Two joints of a surgical arm each need a fastener on the end of their M20 x 1 hollow steel shaft that clamps bearings and hub, and also carries the angle sensor's magnet. The magnet is a ring of 38 mm outside, 26 mm bore and 6 mm thickness, magnetised across its diameter, glued on and centred to the shaft. The shaft's thread ends 7.5 mm beyond the clamped face, and two flats on the shaft, 17 mm apart, interrupt it over its whole length. In one joint that face lies in a recess 31 mm across and 1 mm deep, and the magnet must stay clear of the hub around it. A friction spring pushes on the fastener with up to 1140 N. It must be possible to tighten or undo it with the magnet in place. The shop needs 240 a year.

A nut of ordinary steel would draw the magnet's field inward and weaken it at the sensor, so I choose 303, which is non-magnetic and turns well.

The nut is 7.5 mm long, flush with the shaft's end. A 1.5 mm flange, 30 mm across, fits the 31 mm recess and stands 0.5 mm out of it, which keeps the magnet off the hub. The magnet rests on this flange and is centred on a 25.95 mm spigot, 6 mm long.

There is no room for a hexagon inside the magnet. Two crossed slots, 4 mm wide and 2 mm deep, cut the spigot's end into four openings for a peg spanner, which enters from the end whether the magnet is on or not. The spring hardly loads the thread: the shaft's flats leave about 70% of its circumference, and with half its height engaged, 1140 N gives about 1140 / (π x 19 x 0.7 x 7.5 x 0.5) = 7 MPa.

The part in build123d (millimetres):

```python
"""Magnet nut. Clamps a joint's bearings and hub. A peg spanner takes its slots from the end, with or without the magnet."""

from build123d import *

SLIP = 0.05  # taken off a pilot or a running shaft
EDGE = 0.5  # lead-in
JOINT_SHAFT = 20
MAGNET_BORE = 26
MAGNET_THICK = 6
NUT_D, NUT_FLANGE, NUT_SLOT = 30, 1.5, (4, 2)  # the nut that carries it; width and depth of its slots
NUT_THICK = NUT_FLANGE + MAGNET_THICK
STANDING = (Align.CENTER, Align.CENTER, Align.MIN)


def turned_points(outside, inside=(), edge=EDGE):
    """The half section of a turned piece as (r, z), with its edges broken. Steps are (d, from, to), or (d, from, to, d at the end) for a cone."""
    side = lambda steps: [p for s in steps for p in ((s[0] / 2, s[1]), (s[3 if len(s) > 3 else 0] / 2, s[2]))]
    ring = [Vector(p) for p in side(outside) + side(inside or [(0, outside[0][1], outside[-1][2])])[::-1]]
    ring = [p for p, q in zip(ring, ring[1:] + ring[:1]) if (p - q).length > 1e-6]
    points = []
    for before, corner, after in zip(ring[-1:] + ring[:-1], ring, ring[1:] + ring[:1]):
        come, go = corner - before, after - corner
        size = min(edge, come.length / 2.5, go.length / 2.5)
        square = corner.X > 0 and come.normalized().cross(go.normalized()).Z > 0.99
        points += [corner - come.normalized() * size, corner + go.normalized() * size] if square else [corner]
    return [(p.X, p.Y) for p in points]


def turned(outside, inside=(), edge=EDGE):
    with BuildSketch(Plane.XZ) as half:
        Polygon(*turned_points(outside, inside, edge), align=None)
    return half.sketch


MAGNET_NUT = dict(outside=[(MAGNET_BORE - SLIP, -NUT_THICK, -NUT_FLANGE), (NUT_D, -NUT_FLANGE, 0)], inside=[(JOINT_SHAFT, -NUT_THICK, 0)],
                  edge=0.3)

wide, deep = NUT_SLOT
with BuildPart() as nut:
    revolve(turned(**MAGNET_NUT), Axis.Z)
    with Locations([Pos(0, 0, -NUT_THICK) * Rot(0, 0, turn) for turn in (0, 90)]):
        Box(wide, NUT_D, deep, align=STANDING, mode=Mode.SUBTRACT)

result = nut.part
```
